A robot's forearm extends by a 25 mm square steel tube that slides in a round one. The round tube is 45 mm outside and 40 mm inside, with holes for M4 screws on two opposite sides, 14 mm from its mouth, facing two of the square tube's flat sides. Design the guide at that mouth. It carries the square tube sideways with up to 1.3 kN and stops it twisting. The square tube's corners have a 4.5 mm radius, so each face is flat for 16 mm. At full stroke a stop ring, 34 to 38 mm across, meets the guide's inner end and pushes it outward with up to 1.8 kN. Speed is 15 mm/s, outdoors, with little greasing. It must be replaceable from the front. 25 a year.

Slow sliding with little grease suits phosphor bronze on steel. The collar is turned, and its square bore is then broached.

The bore is 25.3 mm across, 0.15 mm of play a side, so the tube slides freely and twists by only about 1 degree. The bore's corners have a 2 mm radius, so the tube bears on its flats and never on its corners. The guide is 45 mm long in all. 1,300 N on 16 × 45 mm is 1.8 MPa, a light load for bronze.

The 39.7 mm body slips into the round tube for 35 mm. A 48 mm flange, 10 mm thick, stops it at the mouth and adds to the guiding length.

The stop ring pushes the collar out, which lifts that flange off the mouth, so two M4 screws have to hold it. Each takes 900 N on about 8.8 mm², or 102 MPa of shear. The metal at the flats is 7 mm thick, enough for their threads. With both screws out, the collar draws forward, and it comes off the square tube once that tube's front end is cleared.

CAD program (CadQuery, mm):

```python
"""Collar. The square bore keeps the inner tube from twisting."""

import cadquery as cq

TELE_D = 45
INNER = 25
COLLAR_L = 35
COLLAR_SCREW = 14

piece = (
    cq.Workplane("XY", origin=(0, 0, -10))
    .circle(48 / 2)
    .extrude(10)
    .faces(">Z")
    .workplane()
    .circle((TELE_D - 5.3) / 2)
    .extrude(COLLAR_L)
    .faces("<Z or >Z")
    .edges()
    .chamfer(1)
)

square_bore = (
    cq.Workplane("XY", origin=(0, 0, -10))
    .rect(INNER + 0.3, INNER + 0.3)
    .extrude(COLLAR_L + 10)
    .edges("|Z")
    .fillet(2)
)
screw_holes = cq.Workplane("YZ", origin=(0, 0, COLLAR_SCREW)).circle(4 / 2).extrude(20, both=True)

result = piece.cut(square_bore).cut(screw_holes)
```
